- Skeleton inside the base of a pet treat camera, indoors; 60,000 a year.
- Origin: body centre, on the table; x right, y rear, z up.
- Base plate: pads at z 5.5; 2.9 mm screws from below at (-39, -18), (-39, 20), (63, ±9).
- Deck: underside z 110; 2.9 mm screws from above at (±58.5, ±23.5), in sockets 6.7 wide, 2.5 deep.
- Panel feet: undersides z 10.6; 2.2 mm screws at (±45.5, -24.5), (-55.5, ±12.7).
- Thrower ears, 2.9 mm screws: (55, -2) at z 36.1; (-22.7, -7.9) at z 37.1; (-22.7, 28.1) at z 30.8.
- Thrower's housing: x -18.4 to 51; underside slopes from z 19.5 at y -33.5 to z 8.5 at y 29.3, whence its back leans to y 33.5 at z 31.
- Heat spreader's foot: z 15; 2.9 mm screws at (-45, 8), (-33.5, 8).
- Crumb hole: x 25 to 46, y 22 to 28.5.
- A 50 N thumb pushes the side panel's flange (back at x -68.1, y ±17.3, up to z 76) or the front's (back at y -33.8, x -51.5, up to z 42).
- Floor room: 137.8 × 68.8, corners R17.4.

The deck sits more than 100 mm above the base, and the thumb pushes high up, so this is a bending problem. I mould it in ABS as a 2 mm floor with four hollow towers, 14 mm across at the foot with 1.8 mm walls. They taper 1° so that they leave the mould.

Fins reach from the two left towers toward the panels' flanges. At the foot they are 2.4 mm thick and stand 0.1 mm behind the flanges; their taper widens that gap to 0.7 mm at most. A thumb midway across the side panel, level with the top of the fins, puts 25 N on each tower, 68.5 mm above the floor: 1,710 N mm on a section modulus of 187 mm³ is 9 MPa.

The floor alone would twist under that moment. Ribs 6.5 mm high and 2 mm wide tie the towers to each other and to the base screws; the short ones at the rear towers are 3 mm. I still estimate 19 MPa in the rear rib, against about 21 that ABS bears for good, and the front thumb may be worse, so both need a press test.

The thrower's tall bosses are cored from below, to keep their walls thin.

The model, in CadQuery:

```python
"""Frame."""

from math import atan2, degrees, hypot, radians, tan
import cadquery as cq

WIDTH = 145
DEPTH = 76
CORNER = 21
WALL = 2
DRAFT = 0.5
ROOT_R = 0.8
SMALL, LARGE = (2.2, 1.8, 2.4, 5), (2.9, 2.4, 3.2, 6.5)
LEAD_IN, PILOT_L = 0.3, 8
SUNK = 0.3
PANEL_W = 101
PANEL_T = 2.3
FLANGE_T = 1.6
COLUMNS = 40
GRILLE_SPAN = 96
COLUMN_PITCH = GRILLE_SPAN / (COLUMNS - 1)
FOOT_Y = 10.5
FOOT_T = 2
PANEL_FOOT_X, PANEL_FOOT_REACH = GRILLE_SPAN / 2 - COLUMN_PITCH, 13.2
SIDE_W = 32
SIDE_T = 2.5
SIDE_FOOT_X = 12.7
SIDE_FOOT_REACH = 16.7
FRAME_Z, FRAME_INSET = 5.5, 4
RIB_X, REAR_RIB_Y, RIB_H = 51, 32, 6.5
KNEE_T = 3  # the short ribs that lead the rear towers' bending into the rear rib
TOWERS = [(sx * 58.5, sy * 23.5) for sx in (-1, 1) for sy in (-1, 1)]
TOWER_D, TOWER_WALL, TOWER_TOP = 14, 1.8, 103.5
STAY_T, STAY_OUT, PANEL_STAY, SIDE_STAY = 2.4, 1, 42, 76  # fins on the towers back the flanges of panel and side grille, to these heights
BASE_SCREWS = [(-39, -18), (-39, 20), (63, -9), (63, 9)]
BASE_BOSS_TOP = 14
DECK_Z = 110
DUST_OUTLET = (25, 46, 22, 28.5)  # the crumb hole through the floor
TILT, MOUTH = 10, (0, -33.2, 21.5)
JOINT = 21
PLAY = 0.2
BOX_FEET = [(55, 28), (-22.7, 22), (-22.7, 58.5)]
EAR_T = 2.5
LEG_Z = 15
SPREADER_SCREWS = [(-45, 8), (-33.5, 8)]
FRONT = cq.Location(cq.Plane((0, -DEPTH / 2 + SUNK, 0), (1, 0, 0), (0, -1, 0)))
SIDE = cq.Location(cq.Plane((-WIDTH / 2 + SUNK, 0, 0), (0, -1, 0), (-1, 0, 0)))
LAUNCH = cq.Location(MOUTH, (1, 0, 0), -TILT)


def at(frame, x, y, z):
    """A point of a sub-assembly in the product's frame."""
    return (frame * cq.Location((x, y, z))).toTuple()[0]


def rect(x0, x1, y0, y1, radius, z0, z1):
    """A plate with rounded corners, from z0 to z1."""
    return (
        cq.Workplane(origin=((x0 + x1) / 2, (y0 + y1) / 2, z0))
        .rect(x1 - x0, y1 - y0)
        .extrude(z1 - z0)
        .edges("|Z")
        .fillet(radius)
    )


def outline(inset, z0, z1):
    """The body's rounded outline, set in by inset, from z0 to z1."""
    x, y = WIDTH / 2 - inset, DEPTH / 2 - inset
    return rect(-x, x, -y, y, CORNER - inset, z0, z1)


def discs(d, places):
    return cq.Workplane().pushPoints(places).circle(d / 2)


def bar(start, end, width):
    """A round-ended bar between two centres."""
    dx, dy = end[0] - start[0], end[1] - start[1]
    return (
        cq.Workplane()
        .center((start[0] + end[0]) / 2, (start[1] + end[1]) / 2)
        .slot2D(hypot(dx, dy) + width, width, degrees(atan2(dy, dx)))
    )


def joined(profiles):
    """The common outline of overlapping profiles."""
    body = profiles[0].extrude(-1)
    for profile in profiles[1:]:
        body = body.union(profile.extrude(-1))
    return body.faces(">Z").wires().toPending()


def drafted(profile, z0, z1, draft=DRAFT):
    """Extrudes the profile from z0, where it has its size, to z1, where it is smaller by the draft."""
    return profile.extrude(z1 - z0, taper=draft, combine=False).translate((0, 0, z0))


def bores(part, d, places, mouth, end, draft=DRAFT):
    """Cored holes with a lead-in chamfer."""
    part = part.cut(drafted(discs(d, places), mouth, end, draft))
    lead_in = mouth + (LEAD_IN if end > mouth else -LEAD_IN)
    return part.cut(drafted(discs(d + 2 * LEAD_IN, places), mouth, lead_in, 45))


def bosses(part, screw, places, root, top, end):
    """Screw bosses from root to top, with pilot holes from the top to end."""
    part = part.union(drafted(discs(screw[3], places), root, top))
    return bores(part, screw[1], places, top, end)


def foot_faces(back, reach):
    """Heights of a drafted foot's underside and top at its screw."""
    thinning = (reach - back) * tan(radians(DRAFT))
    return FOOT_Y + thinning, FOOT_Y + FOOT_T - thinning


PANEL_SCREWS = [at(FRONT, s * PANEL_FOOT_X, 0, -PANEL_FOOT_REACH)[:2] for s in (-1, 1)]
SIDE_SCREWS = [at(SIDE, s * SIDE_FOOT_X, 0, -SIDE_FOOT_REACH)[:2] for s in (-1, 1)]
LAUNCHER_SCREWS = [at(LAUNCH, x, y, JOINT) for x, y in BOX_FEET]

floor = FRAME_Z + WALL
part = outline(0, FRAME_Z, floor)
part = part.union(drafted(discs(TOWER_D, TOWERS), floor, TOWER_TOP, 1))

stays = [(TOWERS[0], at(FRONT, -PANEL_W / 2 - STAY_OUT, 0, -PANEL_T - FLANGE_T - STAY_T / 2 - 0.1), PANEL_STAY)]
stays += [(tower, at(SIDE, s * (SIDE_W / 2 + STAY_OUT + LEAD_IN), 0, -SIDE_T - FLANGE_T - STAY_T / 2 - 0.1), SIDE_STAY) for tower, s in zip(TOWERS, (1, -1))]
for (x, y), (tip_x, tip_y, _), top in stays:
    part = part.union(drafted(bar((x, y), (tip_x, tip_y), STAY_T), floor, top))
    # the two upright edges where the stay meets its tower
    part = (
        part.edges()
        .filter(
            lambda e: abs(abs(e.endPoint().z - e.startPoint().z) - (top - floor)) < 0.01
            and hypot(e.Center().x - x, e.Center().y - y) < TOWER_D / 2
        )
        .fillet(ROOT_R)
    )

# ribs make up for the dust outlet, and tie the towers to each other and to the base screws
left, right = [(s * RIB_X, REAR_RIB_Y) for s in (-1, 1)]
fore, aft = [(-RIB_X, y) for _, y in BASE_SCREWS[:2]]
round_floor = (TOWERS[0], fore, aft, TOWERS[1], left, right, TOWERS[3], BASE_SCREWS[3], BASE_SCREWS[2], TOWERS[2])
ribs = [
    bar(*ends, WALL)
    for run in (round_floor, (fore, BASE_SCREWS[0]), (aft, BASE_SCREWS[1]))
    for ends in zip(run, run[1:])
]
ribs += [bar(tower, corner, KNEE_T) for tower, corner in ((TOWERS[1], left), (TOWERS[3], right))]
ribs.append(discs(TOWER_D - 1, TOWERS))
# round corners where they meet each other and the towers
rib_outline = joined(ribs).offset2D(WALL).offset2D(-WALL)
part = part.union(drafted(rib_outline, floor, floor + RIB_H))

# under the panel's feet and the launcher, low ribs stiffen the floor round the panel's screws
low_ribs = []
for tower, (x, y), end in zip(TOWERS[::2], PANEL_SCREWS, (BASE_SCREWS[0][1], 0)):
    low_ribs += [bar(tower, (x, y), WALL), bar((x, y), (x, end), WALL)]
part = part.union(drafted(joined(low_ribs), floor, FOOT_Y - PLAY))

part = part.cut(drafted(discs(TOWER_D - 2 * TOWER_WALL, TOWERS), FRAME_Z, TOWER_TOP - WALL, 1))
part = bosses(part, LARGE, TOWERS, TOWER_TOP, DECK_Z, TOWER_TOP - WALL)
part = part.union(drafted(discs(LARGE[3], BASE_SCREWS), floor, BASE_BOSS_TOP))
part = bores(part, LARGE[1], BASE_SCREWS, FRAME_Z, BASE_BOSS_TOP)
part = bosses(part, SMALL, PANEL_SCREWS, floor, foot_faces(PANEL_T, PANEL_FOOT_REACH)[0], FRAME_Z)
part = bosses(part, SMALL, SIDE_SCREWS, floor, foot_faces(SIDE_T, SIDE_FOOT_REACH)[0], FRAME_Z)
part = bosses(part, LARGE, SPREADER_SCREWS, floor, LEG_Z, FRAME_Z)
for x, y, z in LAUNCHER_SCREWS:  # tall bosses, cored from below
    top = z - EAR_T / 2
    part = part.union(drafted(discs(LARGE[3] + 1, [(x, y)]), floor, top))
    part = bores(part, LARGE[1], [(x, y)], top, top - PILOT_L)
    part = part.cut(drafted(discs(LARGE[2] + 1, [(x, y)]), FRAME_Z, top - PILOT_L - 1.5))

# round the roots of the walls, ribs and bosses that stand on the floor
part = part.edges(
    cq.selectors.BoxSelector(
        (-WIDTH / 2 + 1, -DEPTH / 2 + 1, floor - 0.01),
        (WIDTH / 2 - 1, DEPTH / 2 - 1, floor + 0.01),
        boundingbox=True,
    )
).fillet(ROOT_R / 2)

band = outline(0, FRAME_Z, floor + WALL).cut(outline(FRAME_INSET, FRAME_Z, floor + WALL))
part = part.cut(band)
part = part.cut(rect(*DUST_OUTLET, 2, FRAME_Z, floor))

result = part
```
